Under a sewer launcher's funnel, this box covers a gearmotor and carries a camera pod. Datum: its seat on the gear case, f 0 forward; x from the middle, z from the launcher's axis, in mm.
- The case is 42 wide, from z -52 up. Four M4 screws come through it at x ±16, z -29 and -46, and reach 10.5 past the seat. It has M4 threads at x ±15, z -1, which start 3.8 behind the seat: a 3 mm motor plate lies between, with a gasket squeezed to 0.4 on either face. Two screw heads stand out of the plate above z 7.
- The motor, 22 across, stands out 52 at z -35.5. A 6 mm cable comes in at (-14.5, -20).
- The pod has a 32 bore and a 42 rim, held by an M3 screw on either side, 8.5 from the rim. The bore is 14.6 deep and ends in a shoulder with a 27 x 2 O-ring, which needs a flat face 13 from the rim. The rim's centre is at f 59, z -28; the pod looks forward, 5 degrees upward.
- Side plates swing past at x ±22. The funnel's floor lies at z 0 from f 36 on.
- 5 m of water outside, up to 0.7 bar gas inside.
- 60 a year.

The case's upper threads lie at z -1, too close under the funnel for the box to reach over them. So only the seat goes that high, as a flange, 5 mm thick and up to z 4. Two M4 screws go through it from the front; with the four from behind, they surround the seal. 0.7 bar on 42 x 56 mm is only 165 N, so the even spacing matters more than strength. Ahead of the flange the top drops to z -5. That clears the screw heads, which reach down to -4.5, and leaves 5 mm under the funnel.

I mill the box from aluminium 6061 and anodise it. The room is a 23 mm bore round the motor, opened upward for wires, with a side pocket where the cable arrives. The roof is 4 mm thick.

The pod slides over a 31.9 mm spigot, 13 mm long, which is cut on an angle plate set to the 5 degrees. An 18 mm hole through it passes the wires. A threaded port in one side takes a fill plug. It sits at f 19. At f 15, its 12 mm seat would leave only 0.5 mm of metal over the thread of the screw at (16, -29), which tapping can bulge or break; 4 mm further forward, over 1.5 mm remains.

CAD program (CadQuery, mm):

```python
"""Tilt housing. Here y runs backward from the launcher's own origin, and the seat lies at y -362: f = -362 - y."""

import cadquery as cq

WORM_MODULE = 1.25
WORM_D = 15
WHEEL_TEETH = 32
WORM_DISTANCE = (WORM_D + WORM_MODULE * WHEEL_TEETH) / 2
NECK_HALF = 21
TILT_Z = -8
TILT_WORM_Z = TILT_Z - WORM_DISTANCE
BOX_REAR = -362
BOX_FLANGE, FLANGE_TOP = BOX_REAR - 5, 4
POD_Y = -421
POD_Z = -28
POD_RISE = 5
POD_D = 40
POD_SPIGOT = 13
POD = cq.Location((0, POD_Y, POD_Z), (1, 0, 0), 90 - POD_RISE)
TILT_MOTOR_D = 22
PITCH = {3: 0.5, 4: 0.7}
CLEARANCE = {4: 4.5}
NECK_SCREWS = [(z, s * 16) for s in (1, -1) for z in (-29, -46)]
BOX_SCREWS = [(s * 15, -1) for s in (1, -1)]  # with NECK_SCREWS, they stand round the gasket


def tapped(m, depth):
    """A tapped hole, down from the origin."""
    core, end = m - PITCH[m], -depth - 2 * PITCH[m]
    return (
        cq.Workplane("XZ")
        .polyline([(0, 0), (m / 2, 0), (m / 2, -depth), (core / 2, -depth), (core / 2, end), (0, end - 0.3 * core)])
        .close()
        .revolve(360, (0, 0, 0), (0, 1, 0))
        .val()
    )


BOX_TOP, BOX_PLUG = -5, (NECK_HALF - 2.5, -381, -24)  # the plug's seat lies ahead of the upper screw's thread

pod = cq.Workplane(cq.Plane(POD))
rear = cq.Workplane("XZ", origin=(0, BOX_REAR, 0))

box = (
    cq.Workplane("YZ")
    .polyline([
        (BOX_FLANGE, BOX_TOP), (BOX_FLANGE, FLANGE_TOP), (BOX_REAR, FLANGE_TOP), (BOX_REAR, -55),
        (-395, -56), (-436, -52.5), (-436, BOX_TOP),
    ])
    .close()
    .extrude(NECK_HALF, both=True)
)

# seat of the pod, above the chin
box = box.cut(pod.moveTo(0, 14.5).rect(60, 51).extrude(30))
box = box.cut(pod.circle((POD_D + 2.6) / 2).extrude(30))

# the flanks step in above the chin's crease
flank = (
    cq.Workplane("YZ", origin=(NECK_HALF - 1, 0, 0))
    .polyline([(BOX_REAR - 4, FLANGE_TOP), (BOX_REAR - 4, -36), (-390, -31), (-440, -53), (-440, FLANGE_TOP)])
    .close()
    .extrude(1)
    .edges(cq.selectors.NearestToPointSelector((NECK_HALF - 0.5, BOX_REAR - 4, -36)))
    .fillet(4.5)
)
box = box.cut(flank).cut(flank.mirror("YZ"))

box = box.cut(rear.moveTo(0, TILT_WORM_Z).circle((TILT_MOTOR_D + 1) / 2).extrude(53))
box = box.cut(rear.moveTo(0, -25.5).rect(20, 33).extrude(53).edges("|Y").fillet(6.5))
box = box.cut(rear.moveTo(-9, -17.75).rect(18, 13.5).extrude(30).edges("|Y").fillet(6.3))

# spigot of the pod
box = box.union(pod.circle(31.9 / 2).extrude(POD_SPIGOT))
box = box.cut(pod.workplane(offset=POD_SPIGOT).moveTo(0, 3).circle(9).extrude(-21))

plug = cq.Workplane("YZ", origin=BOX_PLUG)
box = box.cut(plug.circle(6).extrude(3)).cut(plug.circle(3).extrude(-9))

neck_thread = tapped(4, 70 - 59.5 + 1.6 * PITCH[4])
box = box.cut(
    cq.Workplane("ZX", origin=(0, BOX_REAR, 0))
    .pushPoints(NECK_SCREWS)
    .eachpoint(lambda loc: neck_thread.moved(loc), True)
)
box = box.cut(rear.pushPoints(BOX_SCREWS).circle(CLEARANCE[4] / 2).extrude(BOX_REAR - BOX_FLANGE))

pod_thread = tapped(3, 8 - 4 + 1.6 * PITCH[3])
for s in (1, -1):
    seat = cq.Location((s * (POD_D / 2 - 4), 0, 8.5), (0, 1, 0), s * 90)
    box = box.cut(cq.Workplane(obj=pod_thread.moved(POD * seat)))

result = box
```
